This is the work table of a vertical machining centre. It slides sideways on four guide carriages. Origin: table centre, on the carriages' top plane; x sideways, y to the rear. Sizes in mm.

- Carriages at x ±300, y ±175, each 100 wide, M10 threads at 62 × 82. The rear pair is located on its outer side, y 225.
- Ball-nut seat, 80 × 120, at the centre in the same plane; M12 threads at 50 × 90.
- Steel plugs, 20.04 × 8, are pressed in over the 20 carriage and seat screws, flush with the top, to keep coolant and chips out.
- Five T-slots 18 at 90 pitch, ISO 299, T-nut room 30 × 12; surface at least 800 × 450, at most 130 high.
- Way covers rest at z 103 on both ends: M5 at x ±508, y 0 and ±135.
- Front skirt: five M5 at 240 pitch, z 108. Its stays: M5 from below at x ±472, y −240 and −226.
- 600 kg of work, 3 kN of cutting force.
- Coolant must leave over the rear edge.
- 120 a year.

The table must stay flat under 600 kg and resist dented slots, so I cast it in grey iron, face down for sound metal on top. The top is induction hardened and ground.

The plate is 1000 × 500 × 100 mm. Only 15 mm pads reach down to the carriages and the nut seat, so little area needs finishing. Pockets 46 mm deep are cored from below between ribs of 20 to 25 mm and leave 22 mm of iron under the slots.

The carriage and seat screws go in from above, since the saddle blocks the way from below. Their 20 mm counterbores lie beside the slots, at least 11 mm from the T-nut room.

The slots end in two gutters, 34 mm wide and as deep as the slots. T-nuts go in there, and coolant runs out over the rear edge. Ledges 16 mm long at both ends carry the way covers. A shoulder behind the rear pads sets the table square to its guides.

CAD program (FreeCAD, mm):

```python
"""Table. Here z = 0 is the floor, and the carriages' top plane lies at z 820."""

import FreeCAD as App
import Part
from FreeCAD import Vector

TABLE_TOP = 935
TABLE_LENGTH, TABLE_WIDTH = 1000, 500
SHEET = 2
FRONT, UP, DOWN = Vector(0, -1, 0), Vector(0, 0, 1), Vector(0, 0, -1)


def row(count, pitch, middle=0):
    return [middle + (k - (count - 1) / 2) * pitch for k in range(count)]


def bays(start, end, count, rib):
    """The rooms between evenly spaced ribs."""
    pitch = (end - start + rib) / count
    return [(start + k * pitch, start + (k + 1) * pitch - rib) for k in range(count)]


def symmetric(half):
    """A whole outline from its right half."""
    return half + [(-u, v) for u, v in reversed(half)]


def block(x, y, z):
    return Part.makeBox(x[1] - x[0], y[1] - y[0], z[1] - z[0], Vector(x[0], y[0], z[0]))


def slab(x, y, z, radius):
    """A block with round upright corners."""
    shape = block(x, y, z)
    upright = [e for e in shape.Edges if abs(e.Vertexes[0].Z - e.Vertexes[1].Z) > 1]
    return shape.makeFillet(radius, upright)


def wide(width, middle=0):
    return middle - width / 2, middle + width / 2


CLEARANCE = {10: 11, 12: 13.5}  # ISO 273, medium
PITCH = {5: 0.8}  # ISO 261, coarse
COUNTERBORE = {10: 20, 12: 20}


def clear(d, grip, points, sink):
    """Clearance holes, counterbored where the heads are sunk."""
    holes = []
    for p in points:
        holes.append(Part.makeCylinder(CLEARANCE[d] / 2, grip, p, DOWN))
        holes.append(Part.makeCylinder(COUNTERBORE[d] / 2, sink, p, UP))
    return holes


def tap_drill(d, pitch):
    return round(d - pitch, 1)


def tap(way, points, d=5, length=10, grip=SHEET):
    """The threads for screws. They run two pitches past the tips; the tap drill runs two pitches further."""
    pitch = PITCH[d]
    depth = length - grip + 2 * pitch
    holes = []
    for p in points:
        start = p - way * grip
        holes.append(Part.makeCylinder(d / 2, depth, start, -way))
        holes.append(Part.makeCylinder(tap_drill(d, pitch) / 2, depth + 2 * pitch, start, -way))
    return holes


# A profile rail with its flanged block
BLOCK_WIDTH = 100
BLOCK_HEIGHT = 48
BLOCK_HOLES = (62, 82)  # along, across
BLOCK_GRIP = 30

X_RAIL_SPAN = 350
X_BLOCK_SPAN = 600
X_SEAT = 772
TABLE_FOOT = X_SEAT + BLOCK_HEIGHT
X_BLOCK_SCREWS = [Vector(x, y, TABLE_FOOT + BLOCK_GRIP)
                  for s in wide(X_BLOCK_SPAN) for x in wide(BLOCK_HOLES[0], s)
                  for rail in wide(X_RAIL_SPAN) for y in wide(BLOCK_HOLES[1], rail)]
SEAT_LENGTH = 80
SEAT_WIDTH = 120
SEAT_GRIP = 40
SEAT_SCREWS = [Vector(x, y, TABLE_FOOT + SEAT_GRIP) for x in wide(50) for y in wide(90)]

LEDGE = 16
X_COVER_TOP = 925
X_COVER_SCREWS = [Vector(x, y, X_COVER_TOP) for x in wide(TABLE_LENGTH + LEDGE) for y in row(3, 135)]
SKIRT_SCREWS = [Vector(x, -TABLE_WIDTH / 2 - SHEET, TABLE_TOP - 7) for x in row(5, 240)]
STAYS = wide(944)
TABLE_UNDER = 835
STAY_SCREWS = [Vector(x, y, TABLE_UNDER - SHEET) for x in STAYS for y in (-240, -226)]
WALL = 25
RIB = 20
DATUM = 6  # the height of a shoulder that a master rail or its blocks lie against
SLOT_COUNT, SLOT_PITCH, SLOT_THROAT, SLOT_ROOM, SLOT_NECK, SLOT_DEPTH = 5, 90, 18, 30, 20, 32  # T-slot 18, ISO 299
SLOT_LENGTH = TABLE_LENGTH - 50
SLOT_FLOOR = TABLE_TOP - SLOT_DEPTH
GUTTERS = [slab(wide(34, x), (25 - TABLE_WIDTH / 2, TABLE_WIDTH / 2 + 15), (SLOT_FLOOR, TABLE_TOP), 10) for x in wide(SLOT_LENGTH)]
T_SLOT = symmetric([(SLOT_ROOM / 2, SLOT_FLOOR), (SLOT_ROOM / 2, TABLE_TOP - SLOT_NECK), (SLOT_THROAT / 2, TABLE_TOP - SLOT_NECK), (SLOT_THROAT / 2, TABLE_TOP - 1), (SLOT_THROAT / 2 + 2, TABLE_TOP + 1)])


def t_slot(y):
    points = [Vector(-SLOT_LENGTH / 2, y + u, z) for u, z in T_SLOT]
    return Part.Face(Part.makePolygon(points + points[:1])).extrude(Vector(SLOT_LENGTH, 0, 0))


T_SLOTS = [t_slot(y) for y in row(SLOT_COUNT, SLOT_PITCH)]


def table_casting():
    datum = (X_RAIL_SPAN + BLOCK_WIDTH) / 2
    body = block(wide(TABLE_LENGTH), wide(TABLE_WIDTH), (TABLE_UNDER, TABLE_TOP))
    added = [block(wide(TABLE_LENGTH + 2 * LEDGE), wide(TABLE_WIDTH - 30), (SLOT_FLOOR - 10, X_COVER_TOP - SHEET))]  # the covers' ledges
    for x in wide(X_BLOCK_SPAN):
        for y in wide(X_RAIL_SPAN):
            added.append(block(wide(100, x), wide(BLOCK_WIDTH, y), (TABLE_FOOT, TABLE_UNDER)))
        added.append(block(wide(100, x), (datum, datum + 14), (TABLE_FOOT - DATUM, TABLE_UNDER)))
    added.append(block(wide(SEAT_LENGTH), wide(SEAT_WIDTH), (TABLE_FOOT, TABLE_UNDER)))

    core = (TABLE_UNDER, SLOT_FLOOR - 22)
    pockets = []
    for x in ((-450, -360), (-240, -55), (55, 240), (360, 450)):  # cored from below
        for y in bays(WALL - TABLE_WIDTH / 2, TABLE_WIDTH / 2 - WALL, 3, RIB):
            pockets.append(slab(x, y, core, 15))
    for x, y, length in [*[(x, 0, 220) for x in wide(X_BLOCK_SPAN)], *[(0, y, 140) for y in wide(310)]]:
        pockets.append(slab(wide(70, x), wide(length, y), core, 15))
    return body.multiFuse(added).removeSplitter().cut(pockets)


table = table_casting()
table = table.cut(T_SLOTS)
table = table.cut(GUTTERS)
table = table.cut(clear(10, BLOCK_GRIP, X_BLOCK_SCREWS, sink=100) + clear(12, SEAT_GRIP, SEAT_SCREWS, sink=100))
table = table.cut(tap(UP, X_COVER_SCREWS) + tap(FRONT, SKIRT_SCREWS) + tap(DOWN, STAY_SCREWS))

result = table.removeSplitter()
Part.show(result)
```
